Forty times a year we need the top plate for the base of a robot hand's forearm. It lies on a hub disc 41.9 mm across, clamps that disc to the ring beneath, and closes the base round the foot of the column.

Datum: the hub's top face and axis, y to the back. The column's foot stands on the hub. It is 23 mm wide, runs from y = −2 forward to a round of 25 mm radius about the axis, has rear corners of 3.2 mm radius, and its heel is 4 mm thick. Four M3 cap screws go down at radius 18.3 mm, at −32°, 55°, 125° and 212°; each may pull with 500 N. A snap-in cable bush for a 14 mm hole sits at y = 7, with free room for its barbs in the hub below. Dry indoor use.

The plate has to fill what the column's foot leaves open, so its outline is a 25 mm radius that completes the foot's round, with a notch 23.2 mm wide cut in from the front. The notch clears the foot by 0.1 mm on each side and behind.

It is 4 mm thick, flush with the foot's heel. Under an M3 head, 500 N on 14.7 mm² gives 34 MPa, which 6061 carries easily.

The 14 mm cable hole has a 0.4 mm lead-in for the bush. Between it and the notch a web of 1.9 mm remains; the clamping screws stand well away from it.

Outline and holes are milled from above in one clamping, then the plate is faced to thickness from the other side.

CAD program (CadQuery, mm):

```python
"""Base flange."""

import math
import cadquery as cq

FLANGE_R, FLANGE_H = 25, 4
FLANGE_SCREW_R, FLANGE_SCREW_ANGLES = 18.3, (-32, 55, 125, 212)
LEAD_HOLE_Y, LEAD_BUSH_D = 7, 14
FOOT_BACK = -2
BLADE_HALF = 11.5
CLEAR = {1.6: 1.8, 2: 2.2, 2.5: 2.7, 3: 3.4, 4: 4.5, 6: 6.6}


def polar(r, angle):
    return r * math.cos(math.radians(angle)), r * math.sin(math.radians(angle))


FLANGE_SCREW_AT = [polar(FLANGE_SCREW_R, a) for a in FLANGE_SCREW_ANGLES]

# takes the column's foot
foot = (
    cq.Workplane("XY", origin=(0, -2 * FLANGE_R, 0))
    .box(2 * (BLADE_HALF + 0.1), 2 * FLANGE_R + FOOT_BACK + 0.1, FLANGE_H, centered=(True, False, False))
    .edges("|Z and >Y")
    .fillet(3.1)
)

flange = (
    cq.Workplane("XY")
    .circle(FLANGE_R)
    .extrude(FLANGE_H)
    .cut(foot)
    .faces(">Z")
    .workplane(origin=(0, 0, FLANGE_H))
    .pushPoints([(0, LEAD_HOLE_Y)])
    .cskHole(LEAD_BUSH_D, LEAD_BUSH_D + 2 * 0.4, 90)
    .faces(">Z")
    .workplane(origin=(0, 0, FLANGE_H))
    .pushPoints(FLANGE_SCREW_AT)
    .hole(CLEAR[3])
)

result = flange
```
